Rollers in a peristaltic pump drag the tube along, and something must hold it where it enters and leaves the head. The tube is soft, 4.5 outside and 2.5 bore, and must stay open to flow; a user pushing in a hose fitting may also shove it lengthwise with up to 15 N. With the tube's centre as datum, each port has a U-shaped groove 7.0 wide with a round end, 2.7 long along the tube at its mouth but, with draft, only 2.47 at the round end, and open on one side, where a plate closes it 9.8 from the centre. The holder goes in with the tube and comes out by hand when the tube is changed. Two per pump make 40,000 a year.

A flat U, 2.4 mm thick and 6.8 mm wide, drops into the groove with 0.1 mm at each side. Along the tube it has 0.3 mm of play in all at the groove's mouth and 0.07 mm at the round end. That is too little: clip and groove may each come out of the mould 0.05 mm off, 0.10 mm together, and the clip then binds before it is home. It must be made 2.3 mm thick, which leaves 0.17 mm at the round end. Its legs reach 9.7 mm from the tube's centre, so the closing plate keeps it in.

The grip comes from a blunt tooth round the seat, 3.6 mm across. It necks the 4.5 mm tube by 0.9 mm. The squeezed wall can give way along the tube and into the open slot; how much bore stays open is to be tested. From its crest the tooth falls away at 14 degrees to both faces, which spares the tube a sharp edge and lets the mould part there with no undercut.

The slot is about 3.2 mm wide just below the seat and 3.6 mm at the foot, so the tube is pressed in and stays while the clip is handled.

PP is tough enough for the thin legs and stands splashes of bleach and ethanol. Whether the tooth holds 15 N on a wet tube is to be tested.

CAD program (build123d, mm):

```python
"""Tube clip."""

from build123d import *

PLATE_T = 2
TUBE_Z = 11.8
CLIP_T = 2.4
CLIP_W = 6.8
CLIP_SEAT = 3.6
CLIP_MOUTH = 3.2
CLIP_TOOTH = 14

leg = TUBE_Z - PLATE_T - 0.1
with BuildPart() as clip:
    with BuildSketch():
        Circle(CLIP_W / 2)
        Rectangle(CLIP_W, leg, align=(Align.CENTER, Align.MAX))
    extrude(amount=CLIP_T)
    with BuildSketch(Plane.XY.offset(CLIP_T / 2)):  # a blunt tooth runs round the seat and necks the tube
        Circle(CLIP_SEAT / 2)
        Polygon((-CLIP_MOUTH / 2, 0), (-CLIP_SEAT / 2, -leg), (CLIP_SEAT / 2, -leg), (CLIP_MOUTH / 2, 0), align=None)
    extrude(amount=CLIP_T / 2, both=True, taper=-CLIP_TOOTH, mode=Mode.SUBTRACT)

result = clip.part
```
